Servers breathe through this panel, which fills the middle of a cabinet door 1,951 mm high. Measured from the door's front plane and centre line, two upright stiles present flat inner walls 220 mm to each side, from 19.4 to 35 mm behind the plane, and the panel joins them there. Nothing may stand in front of the plane. A cross rail closes each end. It is fixed to the panel's back within 15 mm of the end, and needs the side joints cleared for 2 mm from the end beyond 19.5 mm depth, and for 16 mm beyond 26 mm depth. At least 0.5 m² must be open to air, and no 5 mm rod may pass. Indoor use, 10,000 a year.

Air area and stiffness compete here. I use 0.8 mm DC01 steel, turret punched with a cluster tool, because the webs between columns are only 1 mm and should not be narrower than the sheet is thick.

105 columns at 4.1 mm carry slots 3.1 × 19.4 mm at a pitch of 21.1 mm. That is 69.5% open, 0.57 m² in all. Alternate columns are staggered and end in short slots. The plain border at each end is 16.3 mm, enough for the rail's 15 mm.

The sheet is rolled to a 1,350 mm radius, so its crown touches the front plane and its sides fall about 17 mm to meet the stiles. This depth stiffens it along its height. Each side turns back through a 4 mm inside radius into a flange with 13 mm of flat to weld. The slots stop about 2 mm before the bend. The flange ends are stepped to clear the rails.

CAD program (CadQuery, mm):

```python
"""Panel. The columns, patterned along the bow between the two sides and knitted into one sheet."""

from math import asin, atan2, cos, degrees, hypot, radians, sin
import cadquery as cq

CABINET_W, REVEAL = 600, 1  # bayed cabinets leave two reveals between their doors
WIDTH, HEIGHT, DEPTH = CABINET_W - 2 * REVEAL, 1951, 35
STILE_W = 79
RAIL_NOTCH_Y, RAIL_NOTCH_H = 26, 16  # the panel's flanges are cut back for the end rails
RAIL_STEP_Y, RAIL_STEP_H = 19.5, 2  # and at the very ends cut on into the bend, so that each rail's web runs through unslit
RAIL_CUTS = ((RAIL_NOTCH_Y, RAIL_NOTCH_H), (RAIL_STEP_Y, RAIL_STEP_H))
PANEL_W = WIDTH - 2 * STILE_W
BOW_R, BOW_LAND, PANEL_R = 1350, 1, 4
COLUMNS, COLUMN_PITCH, HOLE_W = 105, 4.1, 3.1
ROWS, PITCH, HOLE_L = 91, 21.1, 19.4
END_HOLE_L = 6.5  # every second column begins and ends with a short hole, which serrates the field's edge
PANEL_T = 0.8  # thin enough to punch the webs
PANEL_FOLD = PANEL_R + PANEL_T
BOW_HALF = asin((PANEL_W / 2 - PANEL_FOLD) / hypot(BOW_R - PANEL_FOLD, BOW_LAND)) - atan2(BOW_LAND, BOW_R - PANEL_FOLD)
COLUMN_ANGLE, PATCH_ROWS = degrees(COLUMN_PITCH / BOW_R), 10
END_HOLE_Z = (ROWS * PITCH - HOLE_L + END_HOLE_L) / 2


def panel_column(staggered):
    """The skin of one upright strip of the bow with its column of holes, about the bow's axis, in short patches."""
    rows = ROWS - 1 if staggered else ROWS
    column = (
        cq.Workplane("YZ")
        .center(-BOW_R + PANEL_T / 2, 0)
        .rect(PANEL_T, HEIGHT)
        .revolve(COLUMN_ANGLE, (BOW_R - PANEL_T / 2, 0), (BOW_R - PANEL_T / 2, 1))
        .rotate((0, 0, 0), (0, 0, 1), -COLUMN_ANGLE / 2)
    )
    punch = (0, -BOW_R + 2 * PANEL_T, 0)
    column = column.cut(
        cq.Workplane("XZ", origin=punch)
        .rarray(COLUMN_PITCH, PITCH, 1, rows)
        .rect(HOLE_W, HOLE_L)
        .extrude(4 * PANEL_T)
    )
    if staggered:
        column = column.cut(
            cq.Workplane("XZ", origin=punch)
            .rarray(COLUMN_PITCH, 2 * END_HOLE_Z, 1, 2)
            .rect(HOLE_W, END_HOLE_L)
            .extrude(4 * PANEL_T)
        )
    levels = [
        cq.Face.makePlane(3 * BOW_R, 3 * BOW_R, (0, 0, (row - rows / 2) * PITCH))
        for row in range(0, rows + 1, PATCH_ROWS)
    ]
    return cq.Shell.makeShell(column.faces("not(<X or >X)").vals()).split(*levels)


def bow_point(radius, angle, along=0):
    """The point at a radius and angle of the bow, moved along the tangent there."""
    return (
        radius * sin(angle) + along * cos(angle),
        BOW_R - radius * cos(angle) + along * sin(angle),
    )


def panel_side():
    """The plain right border and its flange, which is cut back for the end rails."""
    field = radians(COLUMNS * COLUMN_ANGLE / 2)
    middle = (field + BOW_HALF) / 2
    inner_r = BOW_R - PANEL_T
    bend_y = bow_point(BOW_R - PANEL_FOLD, BOW_HALF, BOW_LAND)[1]
    side = (
        cq.Workplane("XY", origin=(0, 0, -HEIGHT / 2))
        .moveTo(*bow_point(BOW_R, field))
        .threePointArc(bow_point(BOW_R, middle), bow_point(BOW_R, BOW_HALF))
        .lineTo(*bow_point(BOW_R, BOW_HALF, BOW_LAND))
        .tangentArcPoint((PANEL_W / 2, bend_y), relative=False)
        .lineTo(PANEL_W / 2, DEPTH)
        .lineTo(PANEL_W / 2 - PANEL_T, DEPTH)
        .lineTo(PANEL_W / 2 - PANEL_T, bend_y)
        .tangentArcPoint(bow_point(inner_r, BOW_HALF, BOW_LAND), relative=False)
        .lineTo(*bow_point(inner_r, BOW_HALF))
        .threePointArc(bow_point(inner_r, middle), bow_point(inner_r, field))
        .close()
        .extrude(HEIGHT)
    )
    for y, height in RAIL_CUTS:
        side = side.cut(
            cq.Workplane("YZ", origin=(PANEL_W / 2, DEPTH, 0))
            .rarray(1, HEIGHT, 1, 2)
            .box(2 * (DEPTH - y), 2 * height, 2 * PANEL_R)
        )
    return side


columns = [panel_column(staggered).translate(cq.Vector(0, BOW_R, 0)) for staggered in (False, True)]
side = panel_side()
faces = side.faces("not(<X)").vals() + side.rotate((0, 0, 0), (0, 1, 0), 180).faces("not(>X)").vals()
for i in range(COLUMNS):
    angle = (i - COLUMNS // 2) * COLUMN_ANGLE
    faces += columns[i % 2].rotate(cq.Vector(0, BOW_R, 0), cq.Vector(0, BOW_R, 1), angle).Faces()

result = cq.Workplane(obj=cq.Solid.makeSolid(cq.Shell.makeShell(faces)))
```
